A motor's sleeved lead, 2 mm across, runs along a finger of a hand prosthesis, and the swinging knuckle tugs at it through 102° of travel. This piece keeps the tug from the motor's solder joints. It sits in a pocket 6.2 mm long, 6.4 mm wide and 2.4 mm deep, with 1.1 mm corners, on the finger's palm side. The lead crosses the pocket's floor lengthwise, on the centreline. A stretched rubber sleeve then covers the pocket and presses on whatever is in it. Yearly need: 400.

The lead must be gripped without cutting its sleeve, in a pocket too small for a screw. The rubber cover already presses on the pocket, so a plain block is enough. It is printed in PA12, which needs no tool for a piece this small and is kind to the lead.

The block is 6 x 6.2 x 2.4 mm with 1.1 mm corners. It drops in with 0.1 mm of play on each side and ends flush with the pocket's mouth.

A slot 1.8 mm wide and 1.7 mm deep runs through its inner face. It squeezes the 2 mm lead by 0.2 mm across and 0.3 mm in height over the block's whole 6 mm. The slot's edges have 0.3 mm chamfers, so the lead slips in without being nicked. Under the slot 0.7 mm of nylon remains.

The model, in CadQuery:

```python
"""Lead clamp. The sleeve shuts it into its pocket."""

import cadquery as cq

KEEL_Z = 0.8
FORK_TOP = 3.2
CLAMP = (6, 6.2, FORK_TOP - KEEL_Z)
CLAMP_CORNER = 1.1
CLAMP_SLOT = (1.8, 1.7)

result = (
    cq.Workplane("XY")
    .rect(*CLAMP[:2])
    .extrude(CLAMP[2])
    .edges("|Z")
    .fillet(CLAMP_CORNER)
    .faces(">Z")
    .workplane(origin=(0, 0, CLAMP[2]))
    .rect(CLAMP[0], CLAMP_SLOT[0])
    .cutBlind(-CLAMP_SLOT[1])
    # the two top edges of the slot
    .edges(
        cq.selectors.BoxSelector(
            (-1, -CLAMP_SLOT[0], CLAMP[2] - 0.1),
            (1, CLAMP_SLOT[0], CLAMP[2] + 0.1),
        )
    )
    .chamfer(0.3)
)
```
